On a small quadcopter, each motor stands inside a plastic guard cup whose 1 mm floor lies between motor and chassis plate. The motor's screws must not clamp that plastic, which would creep. This part takes their load instead.

- Motor foot: 17.6 mm across, four M2 screws on a 12 mm circle.
- Below the foot's centre, the 2 mm shaft stands out 1.5 mm and a 4 mm clip on it 0.6 mm.
- The cup's floor has a 15 mm round opening, with four round-ended recesses 4.8 mm wide at the screws, 16.8 mm tip to tip.
- Cooling air leaves the motor downward between the screws.
- The plate has a 5 mm hole under the shaft and, on the screws' circle, three 3 mm holes for the air.
- The motor must stand square to the plate.
- 800 needed a year.

A full disc would carry the screws but shut off the air. A cross with one arm to each screw leaves the space between open.

The arms are 4.4 mm wide, which gives 0.2 mm of play in the recesses and 1.1 mm of metal beside each 2.2 mm hole. The thickness is 1.2 mm. The floor's own 1 mm would leave nothing for tolerance: a floor printed 0.1 mm too thick would stand above the metal and take the screws' load itself. At 1.2 mm the screws clamp metal from motor to plate. The guard has about 0.2 mm of play under the motor, which does no harm.

A 5 mm hole in the middle clears the shaft clip. With sharp inner corners it would leave only 0.6 mm of metal between the arms; corners of 2.5 mm radius bring that to about 1.6 mm.

Aluminium sheet doesn't creep under these screws and weighs little. Laser cutting gives outline and holes in one pass. Tumbling follows, because a burr would tilt the motor.

The model, in CadQuery:

```python
"""Motor spacer. Slightly thicker than the cup's lip. The cooling air passes between its arms."""

from math import hypot
import cadquery as cq

PAD_RELIEF_D = 5
M2_CLEAR = 2.2
SPACER_T = 1.2  # stands 0.2 proud of the cup's floor, to keep the screws' load off it
SPACER_ARM_W = 4.4
SPACER_R = 2.5
MOTOR_PCD = 12
MOTOR_SCREWS = 4


def spacer_cross(width):
    """Four arms that end round the motor's screws."""
    angle = 180 / MOTOR_SCREWS
    arms = cq.Workplane("XY").slot2D(MOTOR_PCD + width, width, angle).extrude(SPACER_T)
    return arms.union(
        cq.Workplane("XY").slot2D(MOTOR_PCD + width, width, angle + 90).extrude(SPACER_T)
    )


spacer = (
    spacer_cross(SPACER_ARM_W)
    .edges("|Z")
    .filter(lambda e: hypot(e.Center().x, e.Center().y) < SPACER_ARM_W)
    .fillet(SPACER_R)
    .faces(">Z")
    .workplane()
    .hole(PAD_RELIEF_D)
    .polarArray(MOTOR_PCD / 2, 180 / MOTOR_SCREWS, 360, MOTOR_SCREWS)
    .hole(M2_CLEAR)
)

result = spacer
```
